The hydraulic power pack of a transfer cart is reached through an opening in the cart's side plate. A flush cover closes it, and something behind the plate must hold that cover. Positions are from the opening's centre.

- Side plate: 8 mm thick, opening 753 x 273 mm.
- Cover: 750 x 270 x 8 mm, 13 kg, with screw holes for M8 at ±355, ±110.
- With its screws out, the cover hangs on two hooks at ±250. Their throats are 11.5 mm wide, and they sit on an edge 117 below the centre.
- The power pack, 540 long and 210 high, must pass through.
- Indoor halls, oil and dust; no load but the cover and a knock from outside.
- Yearly need: 40.

A flat ring does both jobs: it backs the cover and carries the hooks. It is laser cut from 8 mm S235, which gives the M8 threads one diameter of depth and leaves the hooks 3.5 mm of play to tilt.

The outside is 790 x 310 mm, so it laps the side plate by 18.5 mm all round for the weld. The opening is 714 x 234 mm. That supports the cover on an 18 mm border, puts the lower edge where the hooks need it, and leaves 24 mm of spare height for the power pack.

The screws lie so far into the corners that a square opening would cut into their holes. The opening's corners are therefore cut off by 30 mm, which leaves about 11 mm of steel beside each thread. The threads are drilled and tapped from the cover after welding, so the holes match.

The model, in build123d:

```python
"""Side ledge."""

from build123d import *

SIDE_T = 8
SIDE_SCREWS = (710, 220)
SIDE_LEDGE, SIDE_LEDGE_OPENING = (790, 310), (714, 234, 30)


def feet(spacing, at=(0, 0)):
    """The two or four screw places of a pattern about a point."""
    return sorted({(at[0] + i * spacing[0] / 2, at[1] + j * spacing[1] / 2) for i in (-1, 1) for j in (-1, 1)})


outside = SIDE_LEDGE
opening = SIDE_LEDGE_OPENING
screws = SIDE_SCREWS
t = SIDE_T
thread = 8

with BuildPart() as ring:
    with BuildSketch():
        RectangleRounded(*outside, 20)
    extrude(amount=t)
    with BuildSketch() as way:
        Rectangle(*opening[:2])
        chamfer(way.vertices(), opening[2])
    extrude(amount=t, mode=Mode.SUBTRACT)
    with Locations(*feet(screws)):
        Hole(thread / 2)

result = ring.part
```
